Design the mount for the stepper motor that pulls a slide stainer's tower along its bridge by a toothed belt. The motor is a NEMA 17 of 215 g: 42 mm square, 34 mm long, 22 mm pilot, four M3 threads on a 31 mm square. It stands shaft down above an aluminium beam.

Datum is the shaft's axis and the beam's top. The belt's middle is 16 mm up, and the pulley's middle 18 mm below the motor's face. The belt runs forward to an idler; the pulley's flanges are 22 mm across. The beam has two M4 threads 42 mm behind the shaft, 10 mm to its left and 14 mm to its right. The idler is fixed, so the belt is tensioned here.

The motor's 0.28 N·m on a 9.55 mm pitch radius pulls with 29 N. A cover leaves 73 mm of height above the beam. Solvent vapour; 400 a year.

The belt leaves forward, so the support has to stand behind the pulley. That gives a Z: a foot to the rear, an upright, and a plate forward over the pulley. Its top is 16 + 18 = 34 mm above the beam, so the 34 mm motor ends at 68 mm, under the cover.

The foot has two slots, 10.5 x 4.5 mm, along the belt. They let the bracket slide 6 mm to tension it. The plate has a 22.5 mm hole for the motor's pilot and four 3.4 mm holes.

I use 2 mm stainless 304, laser cut and bent, 44 mm wide to seat the whole motor. The belt pulls 15 mm above the middle of the foot's sheet. Beside the slots 35 mm of width is left in all, so the stress is 29 × 15 / (35 × 2² / 6) = 19 MPa. That leaves ample room for the belt's preload. The steel needs no coat against the vapour.

The part in build123d (millimetres):

```python
"""Motor bracket.

Drawn in the machine's place: the shaft's axis is at x = 212, y = 227, and the beam's top at z = 319.
x runs forward, z up, and y from left to right as seen from the machine's front.
"""

from collections import namedtuple
from build123d import *

CHASSIS_T = 2
PANEL_T = 1.5
COVER_T = 1
HOOD_T = 4
ARM_T = 2.5
BOARD_T = 1.6
WIDTH = 1090
BASE_Z = 12
BASE_TOP = 14
WAIST_INSET = 15
REAR_X = 1.5
LEFT_OUT = 30
LEFT_IN = 32
RIGHT_IN = 955
BROW = (565, 285)
PLINTH_X = 549
PLINTH_LEAN = 13.5
DOCK_PIN_Y = -23
HINGE = (164, 437)
HOOD_LEAN = 18
LEAF_T = 1.5
STRUT_Y = 43
STRUT_FOOT = (180, 258)
STRUT_ARM = 54
BAR_UP = 17
BAR_BACK = LEAF_T + HOOD_T
BAR_SIDE = 20
BAR_HOLES = [(75 + 140 * k, BAR_UP) for k in range(7)]
PITCH, STATIONS = 56, 13
STATION_Y = [70 + PITCH * k for k in range(STATIONS)]
EXIT_Y = STATION_Y[0]
LOAD_Y = STATION_Y[-1]
REAR_ROW = 268
FRONT_ROW = 438
STEP_Z = 192
DECK_Z = 215
LEDGE_Z = 248
SHELF_Z = 291
TUB_REAR = 171
TUB_FRONT = 535
DIVIDER_Y = 713
TROUGH_LONG = 133
TROUGH_WALL = 2
ROOT_R = TROUGH_WALL / 2
VALVE_Y = 300
FEED_Z = 98
FAN_AT = (260, 240)
OVEN_Y = (DIVIDER_Y + CHASSIS_T, LOAD_Y + 24)
FAN_HOLES = [(x, y) for x in (-35.75, 35.75) for y in (-35.75, 35.75)]
BOARD_AT = (330, 965, 110)
BOARD_HOLES = [(x, y) for x in (5, 80, 155) for y in (5, 95)]
SENSOR_HOLES = [(0, -4), (0, 4)]
LUG_T = 1
CLIP_T = 2.4
SUPPLY_AT, STAND_HALF, HEATER_AT = (180, 1045, BASE_TOP + 40), 90, (TUB_REAR - CHASSIS_T, LOAD_Y - 1, 124)
DRAWER_HALF = 38
CARRIER_HALF = TROUGH_LONG / 2 + ROOT_R + CHASSIS_T
FRONT_BACK = FRONT_ROW + CARRIER_HALF
FRONT_HOLES = [(y, z) for y in (-10, 10) for z in (132, 156)]
SLIDE_X, SLIDE_Z, SLIDE_LONG, SLIDE_T = 398, 163, 400, 9.5
SLIDE_FIXED, SLIDE_MOVING, SLIDE_WEB = (-40, 30, 95), (-5, 80), 1.5
TOWER_X = 414
TOWER_Y = (126, 182)
BRIDGE_Y = (184, 254)
BEAM_Z = (304, 319)
BRIDGE_MID = 219
X_RAIL = 60
Y_RAIL = 199
LIFT_Z = 282
SADDLE_T = 13
LIFT_T = 27
TRAVEL = {"X": (-13, 680), "Y": (-148, 26), "Z": (0, 145)}
RAIL_HOLES = {"X": (-27.5, 147.5, 347.5, 522.5, 697.5), "Y": (-161, -61, 39), "Z": (-15, 10, 135, 160)}
BLOCK_LONG, BLOCK_HIGH, BLOCK_HOLES = 45.4, 13, [(x, y) for x in (-10, 10) for y in (-10, 10)]  # MGN12H
ARM_BACK = TOWER_Y[1] - CHASSIS_T - BLOCK_HIGH - LIFT_T
MOTOR_HOLES = [(x, y) for x in (-15.5, 15.5) for y in (-15.5, 15.5)]  # NEMA 17
BELT_OFF = 18
BELT_UP = 16
BELT_R = 10
CLAMP_HOLES = [(-17, 9), (17, 9)]
WHEELS = {"X": (-102, 720), "Y": (-202, 80)}  # pulley and idler, from the block
LEAD_AT = (TOWER_X - 21, 153, 463)
ROLLER_AT = (540, BRIDGE_MID, LEDGE_Z + 8)
CHAIN_R = 25
CHAIN_WALL = 1.5
CHAIN_HOLES = [(0, -6), (0, 6)]
X_ANCHOR = (143, 600, 362)
Y_ANCHOR = (383, 248, 365)
POST_Y = 230
X, Y, Z = Vector(1, 0, 0), Vector(0, 1, 0), Vector(0, 0, 1)
CUT = Mode.SUBTRACT
VIEWS = {"x": (Plane.YZ, X), "y": (Plane.XZ, Y), "z": (Plane.XY, Z)}


def at(origin, z_dir=Z, x_dir=None):
    return Plane(origin, x_dir=x_dir, z_dir=z_dir).location


def on(place, *point):
    return (place * Pos(*point)).position


def side(corner, y):
    return Vector(corner[0], y, corner[1])


plinth_face = Location((PLINTH_X, 0, BASE_Z), (0, PLINTH_LEAN, 0))
hood_wall = Location(side(HINGE, 0), (0, HOOD_LEAN, 0))
roof = Location((0, 0, 468), (0, 12, 0))
strut_head, strut_foot = on(hood_wall, STRUT_ARM, STRUT_Y, BAR_UP), side(STRUT_FOOT, STRUT_Y)
guides = {"X": at((X_RAIL, BRIDGE_MID, SHELF_Z), Z, Y), "Y": at((TOWER_X, Y_RAIL, BEAM_Z[1]), Z, X),
          "Z": at((TOWER_X, TOWER_Y[1] - CHASSIS_T, LIFT_Z), -Y, Z)}
rail_ends = {a: (low - BLOCK_LONG / 2, high + BLOCK_LONG / 2) for a, (low, high) in TRAVEL.items()}
pulleys, idlers = ([guides[a] * Pos(WHEELS[a][k], BELT_OFF + BELT_R, BELT_UP) for a in "XY"] for k in (0, 1))
pulleys[1] *= Rot(180, 0, 0)
motors = [*(place * Pos(0, 0, -18) for place in pulleys), at(LEAD_AT, -Z, X)]
clamps = [guides[a] * Pos(0, BELT_OFF, BLOCK_HIGH) for a in "XY"]
lead_nut = Pos(*LEAD_AT[:2], LIFT_Z - 15)
slides = [at((SLIDE_X, EXIT_Y - DRAWER_HALF, SLIDE_Z), Y, X), at((SLIDE_X, LOAD_Y + DRAWER_HALF, SLIDE_Z), -Y, X)]
sensors = [guides["X"] * Pos(rail_ends["X"][0] - 5, 14), guides["Y"] * Pos(rail_ends["Y"][0] - 5, 14),
           guides["Z"] * Pos(rail_ends["Z"][1] + 5, 14), *(place * Pos(-SLIDE_LONG / 2 - 5, 0) for place in slides)]
board = at(BOARD_AT, Y, -X)
chain_ends = [at(X_ANCHOR, Z, -Y), at((X_ANCHOR[0], POST_Y + 5, X_ANCHOR[2] + 2 * CHAIN_R), Z, -Y),
              at(Y_ANCHOR, -Y, -X), at((TOWER_X + 30, Y_ANCHOR[1] - 2 * CHAIN_R, Y_ANCHOR[2]), -Y, -X)]
clips = [at((300, 235, BEAM_Z[1]), Z, X), at((120, 205, BEAM_Z[1]), Z, -X), at((135, 925, X_ANCHOR[2]), Z, -Y),
         at((30, LEFT_OUT, 149), -Y, X)]
EARTHED = [("right_wall", Y, (45, RIGHT_IN, 50), CHASSIS_T), ("rear_panel", X, (REAR_X, 1050, 50), PANEL_T),
           ("right_panel", -Y, (40, WIDTH - WAIST_INSET, 50), PANEL_T)]
Row = namedtuple("Row", "kind through into way spots grip", defaults=[None])
CLEARANCE, THREAD_PITCH = {3: 3.4, 3.5: 4.5, 4: 4.5, 5: 5.5}, {3: 0.5, 4: 0.7, 5: 0.8, 6: 1}
PILOT, CLINCH_HOLE, COUNTERSINK = 2.8, {3: 4.2, 4: 5.4, 6: 8.7}, 2.3


def row(kind, through, into, place, spots, high, grip=None):
    """Screws that go down a place's z, with their heads at that height."""
    return Row(kind, through, into, -Plane(place).z_dir, [on(place, x, y, high) for x, y in spots], grip)


SCREWS = {
    "dock": Row("Sunk screw M4x20", ["dock_plate", "base", "left_wall"], None, Z, [(x, 43, 0) for x in (60, 270, 480)], 16),
    "right wall": Row("Screw M4x6", ["base"], "right_wall", Z, [(x, 968, BASE_Z) for x in (80, 270, 460)], 4),
    "dock pin": Row("Cap screw M6x25", [], "dock_plate", -X, [(488, DOCK_PIN_Y, BASE_Z / 2)]),
    **{f"earth {piece}": Row("Screw M4x8", [piece], None, way, [spot], t + LUG_T) for piece, way, spot, t in EARTHED},
    "supply": row("Screw M4x6", ["supply_stand"], None, at(SUPPLY_AT, -Z, X), [(-75, 0), (75, 0)], CHASSIS_T),
    "stand": Row("Screw M4x6", ["base"], "supply_stand", Z,
                 [(SUPPLY_AT[0] + way * (STAND_HALF + 16), SUPPLY_AT[1], BASE_Z) for way in (-1, 1)], 4),
    "board": row("Screw M3x6", [], None, board, BOARD_HOLES, BOARD_T),
    "oven": Row("Screw M4x6", ["oven_well"], "divider", -Y,
                [(REAR_ROW + way * (TROUGH_LONG / 2 + 11), OVEN_Y[0] + PANEL_T, z) for way in (-1, 1) for z in (146, 172)], 3.5),
    "heater": row("Screw M4x6", [], "tub", at(HEATER_AT, -X, Y), [(-37, 0), (37, 0)], 2, 4),
    "deck front": Row("Screw M4x6", ["tub"], "deck", -X, [(TUB_FRONT + 2, y, DECK_Z - 13) for y in (810, 930)], 4),
    "deck rear": Row("Screw M4x6", ["tub"], "deck", X, [(TUB_REAR - 2, y, STEP_Z - 16) for y in (810, 930)], 4),
    "blank cover": Row("Screw M3x6", ["blank_cover"], "shelf", -Z, [(88, y, SHELF_Z + COVER_T) for y in (800, 930)], 3),
    "beam": row("Cap screw M3x18", ["bridge_beam"], None, guides["X"], BLOCK_HOLES, BLOCK_HIGH + 15),
    "saddle": row("Cap screw M3x16", ["saddle"], None, guides["Y"], BLOCK_HOLES[::2], BLOCK_HIGH + SADDLE_T),
    "chain driver": row("Cap screw M3x18", ["chain_driver", "saddle"], None, guides["Y"], BLOCK_HOLES[1::2], BLOCK_HIGH + SADDLE_T + CHASSIS_T),
    "chain post": row("Screw M4x10", ["chain_post"], "bridge_beam", Pos(108, POST_Y, BEAM_Z[1]), [(0, -8), (0, 8)], CHASSIS_T),
    "chain anchor": row("Screw M4x10", ["chain_anchor"], "bridge_beam", Pos(*Y_ANCHOR[:2], BEAM_Z[1]), [(-14, -15), (2, -15)], CHASSIS_T),
    **{f"chain end {k}": row("Screw M3x6", [], piece, place, CHAIN_HOLES, CHAIN_WALL, CHAIN_WALL + CHASSIS_T)
       for k, (piece, place) in enumerate(zip(("hinge_beam", "chain_post", "chain_anchor", "chain_driver"), chain_ends), 1)},
    "lift block": row("Cap screw M3x30", ["lift_block"], None, guides["Z"], BLOCK_HOLES, BLOCK_HIGH + LIFT_T),
    "lead nut": Row("Screw M3x10", [], "lift_block", Z, [on(lead_nut, 0, y, -3.5) for y in (-8, 8)]),
    "hook": Row("Screw M3x8", ["hook_arm"], "lift_block", Y, [(TOWER_X + x, ARM_BACK - ARM_T, LIFT_Z) for x in (-11, -31)]),
    "tower": Row("Screw M4x12", ["tower_plate"], "saddle", Y, [(TOWER_X + x, TOWER_Y[1] - 2, BEAM_Z[1] + 19) for x in (-19, 19)]),
    "tower cover": Row("Screw M3x6", ["tower_cover"], "tower_plate", Y,
                       [(TOWER_X + x, TOWER_Y[0], z) for x, z in ((-16, 251), (16, 251), (27, 490))], 3),
    "motor bracket": Row("Screw M4x12", [], "bridge_beam", -Z, [(170, y, BEAM_Z[1] + 2) for y in (217, 241)]),
    "leg": Row("Screw M4x25", ["leg"], "bridge_beam", -X, [(549, BRIDGE_MID + y, 311.5) for y in (-18, 18)]),
    "end block": Row("Screw M4x25", ["leg"], "end_block", -X, [(549, BRIDGE_MID + y, 338) for y in (-18, 18)]),
    "roller": Row("Screw M5x16", [], "leg", X, [ROLLER_AT]),
    "bridge cover": Row("Screw M3x6", ["bridge_cover"], "bridge_beam", -Y, [(x, BRIDGE_Y[1] + 1, 311.5) for x in (200, 360, 520)]),
    "cover end": Row("Screw M3x8", ["bridge_cover"], "end_block", Y, [(528, BRIDGE_Y[0], 353)]),
    "bridge strip": Row("Screw M3x6", ["bridge_strip"], "bridge_beam", Y, [(x, BRIDGE_Y[0] - 1, 313) for x in (180, 528)]),
    "anchor clip": row("Screw M4x10", [], "bridge_beam", clips[0], [(0, 0)], CLIP_T),
    "bridge clip": row("Screw M4x10", [], "bridge_beam", clips[1], [(0, 0)], CLIP_T),
    "beam clip": row("Screw M4x8", [], "hinge_beam", clips[2], [(0, 0)], CLIP_T, CLIP_T + CHASSIS_T),
    "link clip": row("Screw M4x8", ["left_wall"], None, clips[3], [(0, 0)], CLIP_T, CLIP_T + CHASSIS_T),
    "valve": Row("Screw M4x6", ["rear_panel"], None, X, [(REAR_X, VALVE_Y + y, FEED_Z) for y in (-22.5, 22.5)]),
    "fan": Row("Screw M4x35", ["rear_panel"], None, X, [(REAR_X - 2, FAN_AT[0] + y, FAN_AT[1] + z) for y, z in FAN_HOLES], 28.5),
    **{f"rear {piece}": Row("Screw M4x6", ["rear_panel"], piece, X, [(REAR_X, y, z) for y in (90, 500, 900)], 3.5)
       for piece, z in (("base", 25), ("tub", 178), ("shelf", 303))},
    "roof": row("Screw M3x6", ["top_cover"], "hinge_beam", roof, [(148, y) for y in (60, 925)], 0, 3.5),
    "roof rear": Row("Screw M3x6", ["top_cover"], "rear_panel", X, [(0, y, 455) for y in (90, 500, 900)], 3),
    "fascia": Row("Screw M3x6", ["tub"], "fascia", X, [(BROW[0] - 2, y, 267) for y in (130, 180, 430, 680, 930)], 3.5),
    **{f"plinth {piece}": Row(kind, ["plinth"], piece, -Plane(plinth_face).x_dir, [on(plinth_face, 0, y, up) for y in (150, 650, 900)], grip)
       for piece, kind, up, grip in (("base", "Screw M4x6", 14, 3.5), ("fascia", "Screw M3x6", 101, 3))},
    "console floor": Row("Screw M3x6", ["plinth"], "console_floor", -Plane(plinth_face).x_dir, [on(plinth_face, 0, y, 101) for y in (975, 1055)], 3),
    "cap": Row("Tapping screw 3.5x13", ["left_wall"], "cheek_cap", -Y, [(25, LEFT_IN, 445), (120, LEFT_IN, 418)]),
    "nose": Row("Tapping screw 3.5x13", ["left_wall"], "cheek_nose", -Y, [(550, LEFT_IN, 195), (595, LEFT_IN, 215)]),
    "console": Row("Screw M4x10", ["right_wall", "console"], None, Y,
                   [(x, RIGHT_IN, z) for x, z in ((80, 415), (260, 368), (380, 319), (490, 274))], 5.8),
    "left panel": Row("Screw M4x6", ["left_panel"], "base", Y, [(x, WAIST_INSET, 24) for x in (66, 483)], 3.5),
    "right panel": Row("Screw M4x6", ["right_panel"], "base", -Y, [(x, WIDTH - WAIST_INSET, 24) for x in (66, 483)], 3.5),
    **{f"{hand} rear": Row("Screw M3x6", [f"{hand}_panel"], "rear_panel", X, [(0, y, z) for z in (190, 410)], 3)
       for hand, y in (("left", 13), ("right", WIDTH - 13))},
    "hinge": Row("Screw M4x6", ["fixed_leaf"], "hinge_beam", -X, [(HINGE[0], 95 + 200 * k, HINGE[1] - 15) for k in range(5)], 3.5),
    "hood": Row("Screw M4x30", ["moving_leaf"], None, Plane(hood_wall).x_dir, [on(hood_wall, 0, *c) for c in BAR_HOLES], BAR_BACK + BAR_SIDE),
    "strut foot": Row("Screw M4x25", ["left_wall"], "strut_boss", -Y, [strut_foot + Y * 4.4]),
    "strut head": Row("Screw M4x20", [], "hood_bracket", Y, [strut_head - Y * 4.2]),
}
for k, (a, bed, mount) in enumerate(zip("XYZ", ("shelf", "bridge_beam", "tower_plate"), ("shelf", "motor_bracket", "tower_plate"))):
    holes, ends = [(x, 0) for x in RAIL_HOLES[a]], [(rail_ends[a][0] - 4.25, -10), (rail_ends[a][1] + 4.25, -10)]
    thin = a != "Y"
    joined = ([bed], None) if thin else ([], bed)
    SCREWS[f"{a} rail"] = row(f"Cap screw M3x{8 if thin else 10}", [], bed, guides[a], holes, 3.5, thin * 5.5)
    SCREWS[f"{a} stops"] = row("Cap screw M5x8", *joined, guides[a], ends, 0, thin * CHASSIS_T)
    SCREWS[f"{a} sensor"] = row("Screw M3x14", *joined, sensors[k], SENSOR_HOLES, 8, thin * 10)
    SCREWS[f"{a} motor"] = row("Screw M3x6", [mount], None, motors[k], MOTOR_HOLES, CHASSIS_T)
for a, place, piece in zip("XY", clamps, ("bridge_beam", "saddle")):
    SCREWS[f"{a} clamp"] = Row("Screw M3x10", [], piece, -Plane(place).y_dir, [on(place, x, 5, z) for x, z in CLAMP_HOLES])
for k, (name, y, wall) in enumerate((("exit", EXIT_Y, "left_wall"), ("load", LOAD_Y, "deck"))):
    SCREWS[f"{name} slide"] = row("Screw M3x6", [], wall, slides[k], [(x, 0) for x in SLIDE_FIXED], SLIDE_WEB, SLIDE_WEB + CHASSIS_T)
    SCREWS[f"{name} carrier"] = row("Screw M3x6", [f"{name}_carrier"], None, slides[k], [(x, 0) for x in SLIDE_MOVING], SLIDE_T + CHASSIS_T)
    SCREWS[f"{name} sensor"] = row("Screw M3x14", [wall], None, sensors[3 + k], SENSOR_HOLES, 8, 10)
    SCREWS[f"{name} front"] = Row("Sunk screw M3x6", [f"{name}_carrier"], f"{name}_front", X,
                                  [(FRONT_BACK - CHASSIS_T, y + v, z) for v, z in FRONT_HOLES], 3.5)


def outline(corners):
    with BuildSketch(mode=Mode.PRIVATE) as sketch:
        Polygon(*[c[:2] for c in corners], align=None)
        for c in corners:
            if len(c) > 2:
                fillet(sketch.vertices().sort_by_distance((*c[:2], 0))[0], c[2])
    return sketch.face()


def beside(corners, by):
    """The corners of a line to the left of the given one, by one distance or by one for each edge."""
    points = [complex(*c[:2]) for c in corners]
    ways = [(b - a) / abs(b - a) for a, b in zip(points, points[1:])]
    by = by if isinstance(by, list) else [by] * len(ways)
    mitres = [(s * b - t * a) / (b / a).imag for a, b, s, t in zip(ways, ways[1:], by, by[1:])]
    moved = [p + m for p, m in zip(points, [1j * ways[0] * by[0], *mitres, 1j * ways[-1] * by[-1]])]
    return [(p.real, p.imag) for p in moved]


def folded(corners, t):
    """The section of a sheet to the left of the corners; inside radii are t unless given."""
    near, far = list(corners), beside(corners, t)
    for k in range(1, len(corners) - 1):
        a, b, c = (complex(*p[:2]) for p in corners[k - 1:k + 2])
        r, left = (*corners[k], t)[2], ((c - b) / (b - a)).imag > 0
        near[k], far[k] = (*near[k][:2], r + t * left), (*far[k], r + t * (not left))
    return near + far[::-1]


def prism(view, corners, start, end, mode=Mode.ADD, place=Location()):
    plane, way = VIEWS[view]
    extrude(place * Pos(way * start) * plane.location * outline(corners), end - start, on(place, *way) - place.position, mode=mode)


def rounds(view, centres, d, start, end, mode=Mode.ADD):
    plane, way = VIEWS[view]
    with Locations(*[at(plane.from_local_coords(c) + way * (start + end) / 2, way) for c in centres]):
        Cylinder(d / 2, abs(end - start), mode=mode)


def slots(place, long, wide, pitch=(0, 0), count=(1, 1), angle=0):
    with BuildSketch(Plane(place), mode=Mode.PRIVATE) as sketch:
        with GridLocations(*pitch, *count):
            SlotOverall(long, wide, rotation=angle)
    extrude(sketch.sketch, 3.5, both=True, mode=CUT)


def turned(profile, mode=Mode.ADD):
    return revolve(Plane.XZ * outline(profile), Axis.Z, mode=mode)


def oblong(us, vs):
    return [(us[0], vs[0]), (us[1], vs[0]), (us[1], vs[1]), (us[0], vs[1])]


def about(middle, half):
    return middle - half, middle + half


def screw_size(kind):
    return [float(v) for v in kind.split()[-1].lstrip("M").split("x")]


def screw_holes(piece):
    """The clearance, pilot and tapped holes that the screws ask of this piece."""
    for kind, through, into, way, spots, grip in SCREWS.values():
        d, long = screw_size(kind)
        if kind.startswith("Sunk") and piece == through[0]:
            rim, bore = COUNTERSINK * d / 2, CLEARANCE[d] / 2
            profile = [(0, 0), (rim, 0), (bore, rim - bore), (bore, long), (0, long)]
        elif piece in through:
            profile = oblong((0, CLEARANCE[d] / 2), (0, long))
        elif piece == into and grip:
            profile = oblong((0, CLINCH_HOLE[d] / 2), (0, long))
        elif piece == into and d in THREAD_PITCH:
            core, deep = (d - THREAD_PITCH[d]) / 2, long + 1.5
            profile = [(0, 0), (d / 2, 0), (d / 2, deep), (core, deep), (core, deep + 2), (0, deep + 2 + 0.6 * core)]
        elif piece == into:
            profile = [(0, 0), (PILOT / 2, 0), (PILOT / 2, long + 1), (0, long + 1 + 0.3 * PILOT)]
        else:
            continue
        hole = turned(profile, Mode.PRIVATE)
        with Locations(*[at(spot, way) for spot in spots]):
            add(hole, mode=CUT)


x, y, z = motors[1].position
with BuildPart() as piece:
    prism("y", folded([(158, BEAM_Z[1]), (186, BEAM_Z[1]), (186, z - 2), (x + 22, z - 2)], CHASSIS_T), *about(y, 22))
    rounds("z", [(x, y)], 22.5, z - 2, z, CUT)
    for spot in SCREWS["motor bracket"].spots:  # it slides to tension the belt
        slots(Pos(spot), 10.5, CLEARANCE[4])
    screw_holes("motor_bracket")

result = piece.part
```
